Each propeller of a palm-sized toy quadcopter turns inside a hoop; this part closes the hoop from above. Datum: rotor axis, x toward the body, heights from the floor, mm.
- Hoop: radius 24.3 outside, 23.1 inside, top face at 26.2. Toward the body the outline to fill runs by tangents into a nose of radius 5 centred at x 24.2.
- From 124° to 236° the hoop's top is cut down by 1.5, except for posts 3 wide at ±161°.
- Six 1.2 holes, at least 2.5 deep, at radius 22.6 and ±70°, ±120°, ±161°.
- One 1.4 x 5 screw from below at (25.8, 2.4), through a 0.8 floor whose top is at 24.2.
- Propeller: radius 19.5, hub top at 28.5. It needs free air.
- The body's shell stands 0.2 outside that outline.
- A wall hits the rim with 10 N, level.
- One part for all four corners; 800,000 a year.

The rim has to take a wall and the top has to let air through, so I put the material in the rim and keep the spokes thin. PP bends under a knock and springs back. It is injection moulded, fed at the hub, from where two 2 mm spokes and a pair of 1 mm ones carry the melt outward. Three short 1 mm spokes join the small ring to the rim.

The spokes are 1.6 mm high with their undersides at 31.9 in the middle, which leaves 3.4 mm over the propeller's hub. The rim follows the given outline and repeats the hoop's cut-outs, so together they form round-ended windows 3 mm high.

Six pegs, 2.3 mm long, go into the holes. Two ribs on each measure 1.3 mm and grip along the ring. The 1.0 mm core leaves 0.2 mm across it, so small differences between two mouldings do not stop assembly. A boss in the ear reaches down to the floor at 24.2 for the screw.

The part in CadQuery (millimetres):

```python
"""Guard."""

import math
import cadquery as cq

Z_FLOOR = 23.4  # underside of the frame
Z_SEAM = 26.2  # the frame meets guards and shell
PP_WALL = 0.8
Z_DECK = Z_FLOOR + PP_WALL
DRAFT, RIB_DRAFT = 1, 0.6
PLAY = 0.1
LEAD_IN = 0.3
PILOT_D = 1.1
BOSS_D = 3
PILOT_DEPTH = 4.8
RING_R, RING_BORE_R = 24.3, 23.1
EAR_ANGLE, EAR_R = 37, 5
WINDOW_H = 3
WINDOW_END, POST_ANGLE, POST_W = 124, 161, 3
STRUT_ANGLES = (0, 120, -120)
PEG_CIRCLE = 22.6
PEG_ROOT_D = 1.9
PEG_D = 1.3
PEG_CORE_D = 1
PEG_RIB_W = 0.3
PEG_L = 2.3
EAR_SCREW = (25.8, 2.4)
EAR_POCKET_W, EAR_WALL, Z_EAR_ROOF = 5.5, 1.4, 29
Z_RIM = Z_SEAM + WINDOW_H / 2
RIM = [(Z_RIM, 0), (28.7, 0.3), (29.6, 0.85), (30.3, 1.55)]  # height, inset
RIM_BORE_R, Z_RIM_BORE = 22.3, 28
Z_PEG_ROOT, Z_POST_ROOT = 29.7, 28.3
Z_CAGE = 33.5
SPOKE_H, SPOKE_W, BROAD_W, SPOKE_EDGE = 1.6, 1, 2, 0.3
Z_SPOKE = Z_CAGE - SPOKE_H / 2
SPOKE_KNEES = [(16, Z_SPOKE), (19.2, 31.4), (22.85, 28.8)]  # centre line: radius, height
SPOKE_BEND = 4
BROAD_ANGLE, TWIN_GAP = 70, 2.1
CAGE_RING_R, CAGE_RING_W, CAGE_RING_H, CAGE_HUB_R = 12.7, 0.9, 1.4, 2.2
GATE_PIP_D, DIMPLE_D, DIMPLE_H = 1.8, 3.2, 0.35  # the sprue's pip stands in a dimple on the hub
PEG_ANGLES = [side * a for a in (BROAD_ANGLE, STRUT_ANGLES[1], POST_ANGLE) for side in (1, -1)]
FAR = 60  # cutters reach this far


def tan(degrees):
    return math.tan(math.radians(degrees))


def polar(r, degrees):
    return (r * math.cos(math.radians(degrees)), r * math.sin(math.radians(degrees)))


def turned(body, angle):
    return body.rotate((0, 0, 0), (0, 0, 1), angle)


def lathe(*points):
    """A round body about z from its half section: radius, height."""
    return cq.Workplane("XZ").polyline(points).close().revolve(360, (0, 0, 0), (0, 1, 0))


def post(d, z0, z1, draft=DRAFT):
    """A drafted boss or pin from its root at z0 to its free end at z1, where it is d across."""
    root = d / 2 + abs(z1 - z0) * tan(draft)
    return lathe((0, z0), (root, z0), (d / 2, z1), (0, z1))


def bore(d, mouth, end, draft=0, lead=0.2):
    """A cored hole from z = mouth to z = end, d across at half its depth, with a lead-in."""
    inward, slope = math.copysign(lead, end - mouth), abs(end - mouth) / 2 * tan(draft)
    return lathe((0, mouth), (d / 2 + slope + lead, mouth), (d / 2 + slope, mouth + inward), (d / 2 - slope, end), (0, end))


def pilot(mouth, end):
    return bore(PILOT_D, mouth, end, RIB_DRAFT)


def peg(d, root, tip):
    """A pin from z = root to z = tip, with a lead-in."""
    back = math.copysign(LEAD_IN, root - tip)
    return lathe((0, root), (d / 2, root), (d / 2, tip + back), (d / 2 - LEAD_IN / 2, tip), (0, tip))


def teardrop(grow, z):
    """A ring's outline with the ear that fills the corner beside the body."""
    r, tip, centre = RING_R + grow, EAR_R + grow, (RING_R - EAR_R) / polar(1, EAR_ANGLE)[0]
    (ax, ay), (bx, by) = polar(r, EAR_ANGLE), polar(tip, EAR_ANGLE)
    return (
        cq.Workplane("XY", origin=(0, 0, z))
        .moveTo(ax, ay)
        .threePointArc((-r, 0), (ax, -ay))
        .lineTo(centre + bx, -by)
        .threePointArc((centre + tip, 0), (centre + bx, by))
        .close()
    )


def ring_windows():
    """The three round-ended windows between hoop and rim."""
    end, post_half = (math.degrees(w / 2 / RING_R) for w in (WINDOW_H, POST_W))
    spans = [(WINDOW_END, POST_ANGLE - post_half), (POST_ANGLE + post_half, 360 - POST_ANGLE - post_half), (360 - POST_ANGLE + post_half, 360 - WINDOW_END)]
    reach = 2 * WINDOW_H
    round_end = (
        cq.Workplane("XY")
        .cylinder(reach, WINDOW_H / 2)
        .rotate((0, 0, 0), (0, 1, 0), 90)
        .translate((RING_R - 1, 0, Z_SEAM))
    )
    windows = cq.Workplane("XY")
    for first, last in spans:
        window = (
            cq.Workplane("XZ")
            .moveTo(RING_R - 1, Z_SEAM)
            .rect(reach, WINDOW_H)
            .revolve(last - first - 2 * end, (0, 0, 0), (0, 1, 0))
        )
        windows = windows.union(turned(window, first + end))
        for angle in (first + end, last - end):
            windows = windows.union(turned(round_end, angle))
    return windows


def rounded(width, height):
    return cq.Sketch().rect(width, height).vertices().fillet(SPOKE_EDGE)


def spoke_path(start, y):
    points = [cq.Vector(x, y, z) for x, z in [(start, Z_SPOKE), *SPOKE_KNEES]]
    return cq.Wire.makePolygon(points).fillet(SPOKE_BEND)


def spoke(start, width, y=0):
    return (
        cq.Workplane("YZ", origin=(start, y, Z_SPOKE))
        .placeSketch(rounded(width, SPOKE_H))
        .sweep(spoke_path(start, y))
    )


inside = lathe(
    (0, Z_SEAM),
    (RING_BORE_R, Z_SEAM),
    (RING_BORE_R - 0.03, Z_RIM - PLAY),
    (RIM_BORE_R, Z_RIM_BORE),
    (RIM_BORE_R + PLAY, Z_CAGE),
    (0, Z_CAGE),
).union(ring_windows())
for angle in PEG_ANGLES:  # the pegs' roots run up into a spoke where there is one
    root = post(PEG_ROOT_D, Z_POST_ROOT if abs(angle) == POST_ANGLE else Z_PEG_ROOT, Z_SEAM, RIB_DRAFT)
    inside = inside.cut(root.translate((*polar(PEG_CIRCLE, angle), 0)))

ear_block = (
    cq.Workplane("XY", origin=(FAR / 2, (EAR_SCREW[1] - EAR_POCKET_W) / 2, Z_SEAM))
    .rect(FAR, EAR_SCREW[1] + EAR_POCKET_W)
    .extrude(Z_CAGE - Z_SEAM, taper=DRAFT)
)
ear_outlines = [teardrop(-EAR_WALL, Z_SEAM).val(), teardrop(-EAR_WALL - PLAY, Z_EAR_ROOF).val()]
ear_pocket = (
    cq.Workplane(obj=cq.Solid.makeLoft(ear_outlines, True))
    .intersect(ear_block)
    .cut(post(2 * (RING_BORE_R + 1), Z_CAGE, Z_SEAM))
)

peg_rib = cq.Workplane("XY", origin=(0, 0, Z_SEAM)).rect(PEG_RIB_W, 2 * PEG_D).extrude(-PEG_L)
ribbed_peg = (
    cq.Workplane("XY", origin=(0, 0, Z_SEAM))
    .circle(PEG_CORE_D / 2)
    .extrude(-PEG_L)
    .union(peg_rib)
    .intersect(peg(PEG_D, Z_SEAM, Z_SEAM - PEG_L))
)

guard = (
    teardrop(0, Z_SEAM)
    .extrude(Z_RIM - Z_SEAM)
    .union(cq.Workplane(obj=cq.Solid.makeLoft([teardrop(-inset, z).val() for z, inset in RIM])))
    .cut(inside)
    .cut(ear_pocket)
)

# the small ring and the hub
cage_ring = (
    cq.Workplane("XZ")
    .moveTo(CAGE_RING_R - CAGE_RING_W / 2, Z_SPOKE)
    .placeSketch(rounded(CAGE_RING_W, CAGE_RING_H))
    .revolve(360, (0, 0, 0), (0, 1, 0))
)
hub = cq.Workplane("XY", origin=(0, 0, Z_CAGE)).circle(CAGE_HUB_R).extrude(-SPOKE_H)
guard = guard.union(cage_ring).union(hub)

for side in (1, -1):
    guard = guard.union(turned(spoke(0, SPOKE_W, side * (TWIN_GAP + SPOKE_W) / 2), 180))
for angle in (BROAD_ANGLE, -BROAD_ANGLE):
    guard = guard.union(turned(spoke(1, BROAD_W), angle))
for angle in STRUT_ANGLES:
    guard = guard.union(turned(spoke(CAGE_RING_R - CAGE_RING_W / 2, SPOKE_W), angle))

dimple_slope = DIMPLE_H / tan(65)
guard = guard.cut(
    lathe(
        (GATE_PIP_D / 2, Z_CAGE),
        (DIMPLE_D / 2, Z_CAGE),
        (DIMPLE_D / 2 - dimple_slope, Z_CAGE - DIMPLE_H),
        (GATE_PIP_D / 2 + dimple_slope, Z_CAGE - DIMPLE_H),
    )
)

for angle in PEG_ANGLES:
    guard = guard.union(turned(ribbed_peg.translate((PEG_CIRCLE, 0, 0)), angle))

guard = guard.union(post(BOSS_D - PLAY, Z_EAR_ROOF + PLAY, Z_DECK, RIB_DRAFT).translate((*EAR_SCREW, 0)))
guard = guard.cut(pilot(Z_DECK, Z_DECK + PILOT_DEPTH).translate((*EAR_SCREW, 0)))

result = guard
```
